We need the front half of a vacuum gauge's housing, which also sheds about 4 W into 50 C air. Zero is the housing's axis where the lower edge crosses it. The halves meet at y = 0; tooling should serve both, and the rear one holds a 63 x 1.6 mm board centred 16.2 mm from that plane.

The lower edge slopes 4.5 degrees, up toward -x; the upper, at 96 mm, 6 degrees, down toward -x. Caps cover both. The shell stands on a plate at 18.5 mm. Tapping screws, 2.9 mm, enter at x = ±27.5, y = -12 from plate and top cap. A board lies flat at y = -17.6, screwed at x, z = 21.2, 40.1; 21.2, 89.1; -21.2, 60.1. Its 7.5 x 32 x 2 mm heat pad, centred at -15, 60.1, wants a fifth of squeeze. Stay within 75 mm width and 32 mm depth. 2,000 a year.

Nearly everything asked for runs the full height: screw ports, board slots, board seats, fins. So the shell is an extrusion in 6063-T6, sawn to the two slopes and anodised. A tongue on one edge and a groove on the other let the same section, turned half round, make the rear half. One die serves both.

Walls are 1.5 mm. Seven 3 mm fins stand 4 to 5 mm high. Both halves together have about 0.033 m² outside; at 8 W/m²K, 4 W warms them 15 K.

Two rails carry the board at 17.6 mm. They lie behind fins, because the 5.4 mm pilot holes reach 23.0 mm, past the 22.7 mm fin root there. A land at 19.2 mm leaves 1.6 mm for the 2 mm pad, the fifth of squeeze wanted. The rear board's slots are 2 mm wide.

The ports have 2.3 mm bores, open along one side so that the die needs no thin cores. They are cut back at the bottom to stand on the plate.

The model, in CadQuery:

```python
"""Front shell."""

import math

import cadquery as cq

UNIT_Z = 41
TOP_Z = 153
CHAMBER_H = 26
RIM_Z = UNIT_Z + CHAMBER_H
WIDTH = 67
SHELL_WALL = 1.5
ROOT_BOW = (20, 24.5)
TIP_BOW = (25, 28.5)
FINS, FIN_T, FIN_TIP_R, FIN_ROOT_R, SEAM = 7, 3, 0.5, 1, 0.3
FIN_PITCH = (WIDTH - FIN_T) / (FINS - 1)
TOP_H, TOP_SLOPE, BOTTOM_H, BOTTOM_SLOPE = 8.5, 6, 7.5, 4.5  # wedge caps: height in the middle, and angle
SHELL_Z = UNIT_Z + BOTTOM_H
SHELL_L = TOP_Z - TOP_H - SHELL_Z
BLANK_L = TOP_Z - UNIT_Z
PORT_X, PORT_Y, PORT_D, PORT_W, PORT_MOUTH, PORT_SEAT_D = 27.5, 12, 2.3, 6.4, 1.2, 8  # screw ports
SLOT_W, SLOT_DEEP, LAND_X, LAND_Y = 2, 2, 11, 19.2  # the control board's slots and the land for the thermal pad
RAIL_X, RAIL_Y, RAIL_W, PILOT_D, PILOT_DEEP = 21.2, 17.6, 4, 1.75, 5.4  # the power board is screwed flat onto two rails
TONGUE_X, TONGUE_W, TONGUE_L, TONGUE_PLAY, EDGE_W, EDGE_L = 31.4, 1.3, 1.6, 0.3, 4.2, 3.2
SOCKET_H = 7
BOARD_T = 1.6
RAIL_SCREWS = [(-RAIL_X, 53), (-RAIL_X, 4), (RAIL_X, 24)]  # the first earths the cable's screen, the last is beside the pad
STRIP_H = 8.5
STRIP_GAP = 0.5  # the power board's plug stops short of its socket, so that the front shell seats on the chassis
SOCKET_TOP = RIM_Z + SOCKET_H + BOARD_T
CARD_Z = SOCKET_TOP + STRIP_H
POWER_Z = CARD_Z + STRIP_GAP
SIDES = (-1, 1)
PORTS = [(i * PORT_X, j * PORT_Y) for i in SIDES for j in SIDES]


def barrel(bow, inset=0):
    """The housing's outline: flat sides, bowed front and back."""
    x, side, middle = WIDTH / 2, *bow
    rise = middle - side
    radius = (x**2 + rise**2) / (2 * rise)
    x -= inset
    side = middle - radius + math.sqrt((radius - inset) ** 2 - x**2)
    middle -= inset
    return (
        cq.Workplane("XY")
        .moveTo(x, side)
        .threePointArc((0, middle), (-x, side))
        .lineTo(-x, -side)
        .threePointArc((0, -middle), (x, -side))
        .close()
        .extrude(BLANK_L)
    )


def bars(width, height, *centres):
    """Rectangular bars as long as the blank."""
    return cq.Workplane("XY").pushPoints(centres).rect(width, height).extrude(BLANK_L)


def shell_section():
    """The extruded section of both shells, with its fins toward +y."""
    inner, flank = WIDTH / 2 - SHELL_WALL, PORT_Y + PORT_W / 2 + SLOT_W
    gap_centres = [((i - (FINS - 2) / 2) * FIN_PITCH, WIDTH / 2) for i in range(FINS - 1)]
    gaps = (
        bars(FIN_PITCH - FIN_T, WIDTH, *gap_centres)
        .cut(barrel(ROOT_BOW))
        .edges("|Z")
        .fillet(FIN_ROOT_R)
    )
    port_walls = (
        cq.Workplane("XY")
        .rarray(WIDTH, 2 * PORT_Y, 2, 2)
        .slot2D(WIDTH - 2 * PORT_X + PORT_W, PORT_W)
        .extrude(BLANK_L)
    )
    room = (
        barrel(ROOT_BOW, SHELL_WALL)
        .intersect(bars(2 * (inner - SLOT_DEEP), WIDTH, (0, 0)))
        .cut(bars(RAIL_X - LAND_X, WIDTH, ((LAND_X + RAIL_X) / 2, LAND_Y + WIDTH / 2)))
        .cut(bars(RAIL_W, WIDTH, *[(s * RAIL_X, RAIL_Y + WIDTH / 2) for s in SIDES]))
        .union(bars(2 * inner, 2 * flank, (0, 0)))
        .cut(port_walls)
        .cut(bars(2 * EDGE_W, 2 * EDGE_L, *[(s * WIDTH / 2, 0) for s in SIDES]))
        .edges("|Z")
        .filter(lambda e: abs(abs(e.Center().x) - PORT_X) > 0.1)
        .fillet(0.4)
    )
    tips = barrel(TIP_BOW).faces(">Y").val()
    tongue = bars(TONGUE_W, 2 * TONGUE_L, (TONGUE_X, 0)).edges("|Z").fillet(0.4)
    groove = (
        bars(TONGUE_W + TONGUE_PLAY, 2 * (TONGUE_L + TONGUE_PLAY), (-TONGUE_X, 0))
        .edges("|Z")
        .fillet(0.4)
    )
    return (
        barrel(TIP_BOW)
        .cut(gaps)
        .edges("|Z")
        .filter(lambda e: e.Center().y > 0 and tips.distance(e) < 0.01)
        .fillet(FIN_TIP_R)
        .cut(room)
        .cut(bars(2 * WIDTH, WIDTH, (0, -WIDTH / 2)))
        .edges("|Z")
        .filter(lambda e: abs(e.Center().y) < 0.01 and abs(e.Center().x) > inner)
        .chamfer(SEAM)
        .union(tongue)
        .cut(groove)
        .cut(bars(2 * PORT_X, PORT_MOUTH, (0, PORT_Y)))
        .cut(cq.Workplane("XY").pushPoints(PORTS).circle(PORT_D / 2).extrude(BLANK_L))
    )


def shell(turn):
    """A length of the section, turned about z, with both ends cut to the caps' slopes."""
    bottom = WIDTH * math.tan(math.radians(BOTTOM_SLOPE))
    top = WIDTH * math.tan(math.radians(TOP_SLOPE))
    between_caps = (
        cq.Workplane("XZ")
        .polyline([(-WIDTH, bottom), (WIDTH, -bottom), (WIDTH, SHELL_L + top), (-WIDTH, SHELL_L - top)])
        .close()
        .extrude(WIDTH, both=True)
    )
    # the ports are cut back, to seat on the chassis
    seats = (
        cq.Workplane("XY", origin=(0, 0, RIM_Z - SHELL_Z))
        .pushPoints(PORTS)
        .circle(PORT_SEAT_D / 2)
        .extrude(-CHAMBER_H)
    )
    return (
        shell_section()
        .translate((0, 0, -BOTTOM_H))
        .rotate((0, 0, 0), (0, 0, 1), turn)
        .intersect(between_caps)
        .cut(seats)
    )


blank = shell(180)
rails = cq.Plane(origin=(0, -RAIL_Y, POWER_Z - SHELL_Z), xDir=(-1, 0, 0), normal=(0, 1, 0))
front = blank.copyWorkplane(cq.Workplane(rails)).pushPoints(RAIL_SCREWS).hole(PILOT_D, PILOT_DEEP)

result = front
```
